- Holds a 13 kg battery down on the steel base of a driverless carrier.
- Datum: middle of the battery's near face, at the base's top; x across, y inward, z up, in mm.
- Battery: 250 wide, 144 deep, 190 high. Ribs on the base already hold it front and back.
- A foam strip on its top, 6 thick, should be squeezed to about 4.
- Plugs stand on its top from y = 35.
- Castor openings in the base are 148 across, centred at (±225, 45).
- A deck overhead hides the base beyond y = 40 beside the battery, and screws are driven from above.
- Loads: braking at up to 1.4 m/s² and jolts at floor joints.
- One technician removes it to change the battery.
- 50 a year.

A hoop over the battery with a foot on each side is enough, because the ribs take the fore-and-aft push. It is 2 mm DC01, laser-cut, bent four times and zinc-plated.

It is 30 mm wide, so it fits between the near face and the plugs. Its screws then also lie in front of the deck, where a key reaches them from above.

Inside it measures 253, which leaves 1.5 mm on each side of the battery for fitting by hand. The height inside is 194, so the foam is squeezed from 6 to 4 mm. That keeps the battery from rattling and takes up differences in its height.

The feet reach x = ±151.5, just short of the castor openings. Each has one 6.6 mm hole at x = ±142 for an M6 screw, so two screws free the strap.

CAD program (build123d, mm):

```python
"""Battery strap. Here y = 0 is the middle of its width, which lies 15 inward from the battery's near face; z = 0 is the base's top."""

from build123d import *

CLEAR = {3: 3.4, 4: 4.5, 5: 5.5, 6: 6.6, 8: 9, 10: 11}
HANG = (Align.CENTER, Align.CENTER, Align.MAX)


def pair(x, y):
    return [(x, y), (-x, y)]


def mirrored(half):
    """A whole outline from its right half."""
    return [*half, *((-x, y) for x, y in reversed(half))]


BATTERY_SIZE = (250, 144, 190)
STRAP_W, STRAP_T, STRAP_PLAY, STRAP_SCREWS = 30, 2, 1.5, pair(142, 0)
FOAM_FITTED = 4


def drill(face, points, d, depth):
    """Holes into a face whose z points out of the metal."""
    with Locations(face), Locations(*points):
        Cylinder(d / 2, depth, align=HANG, mode=Mode.SUBTRACT)


def top(z):
    return Pos(0, 0, z)


def fold_line(points, t, r):
    """The middle line of a sheet that is bent at these corners with inside radius r."""
    with BuildLine() as line:
        FilletPolyline(*points, radius=r + t / 2)
    return line.wire()


def sheet_section(line, t, plane):
    with BuildSketch(plane) as sketch:
        trace(line, line_width=t)
    return sketch.sketch


def strap_line():
    x, z = BATTERY_SIZE[0] / 2 + STRAP_PLAY + STRAP_T / 2, BATTERY_SIZE[2] + FOAM_FITTED + STRAP_T / 2
    return fold_line(mirrored([(x + 24, STRAP_T / 2), (x, STRAP_T / 2), (x, z)]), STRAP_T, STRAP_T)


with BuildPart() as part:
    extrude(sheet_section(strap_line(), STRAP_T, Plane.XZ), STRAP_W / 2, both=True)
    drill(top(STRAP_T), STRAP_SCREWS, CLEAR[6], STRAP_T)

result = part.part
```
